- Hand grip for the slip-on handle of a vehicle stand.
- Handle: steel tube, 17.46 mm outside, cut square. The grip covers its outer end and must stay on without glue or fasteners.
- One hand pulls sideways with up to 280 N, and also draws the handle off lengthwise.
- Hands and gloves are oily; the grip meets grease, grit and cold.
- Nothing else comes near it.
- 3,000 a year.

Oil rules out natural rubber, so the grip is NBR, compression moulded. Its bore is 16.7 mm, and stretching it over the 17.46 mm tube holds it by its own tension. A closed end, 3 mm thick, covers the sawn edge and stops the grip at the right place.

The length of 95 mm takes a gloved hand. The wall is an even 2.15 mm, which cures evenly. Twenty ribs stand 0.7 mm proud for 60 mm and keep oily fingers from slipping round. They stop short of both ends, so the part can't be drawn lengthwise out of a one-piece cavity: the mould splits along the grip's axis, through two opposite ribs, and a core forms the bore. The ribs next to the split catch by under 0.5 mm, which the rubber gives. A low bead thickens the mouth, where the rubber is stretched first. It is only 0.35 mm proud, and comes free with the same split.

The part in OpenSCAD (millimetres):

```openscad
// Grip.

$fn = 96;

grip_d = 21;
grip_l = 95;
grip_bead = 1.5;
grip_bore = 16.7;  // stretched over the handle
grip_end = 3;
grip_fillet = 2;

ribs = 20;
rib_d = 2.4;
rib_h = 0.7;
rib_start = 10;
rib_l = 60;

eps = 0.01;

module body() {
    r = grip_d / 2;
    rotate_extrude()
        polygon(concat(
            [[0, 0], [r, 0]],
            [for (a = [0 : 3.75 : 90])
                [r - grip_fillet + grip_fillet * cos(a),
                 grip_l - grip_fillet + grip_fillet * sin(a)]],
            [[0, grip_l]]
        ));
}

module bead() {
    cylinder(r = grip_d / 2 + rib_h / 2, h = grip_bead);
}

module ribs() {
    for (i = [0 : ribs - 1])
        rotate([0, 0, i * 360 / ribs])
            translate([grip_d / 2 + rib_h - rib_d / 2, 0, rib_start])
                cylinder(d = rib_d, h = rib_l);
}

module bore() {
    translate([0, 0, -eps])
        cylinder(d = grip_bore, h = grip_l - grip_end + eps);
}

difference() {
    union() {
        body();
        bead();
        ribs();
    }
    bore();
}
```
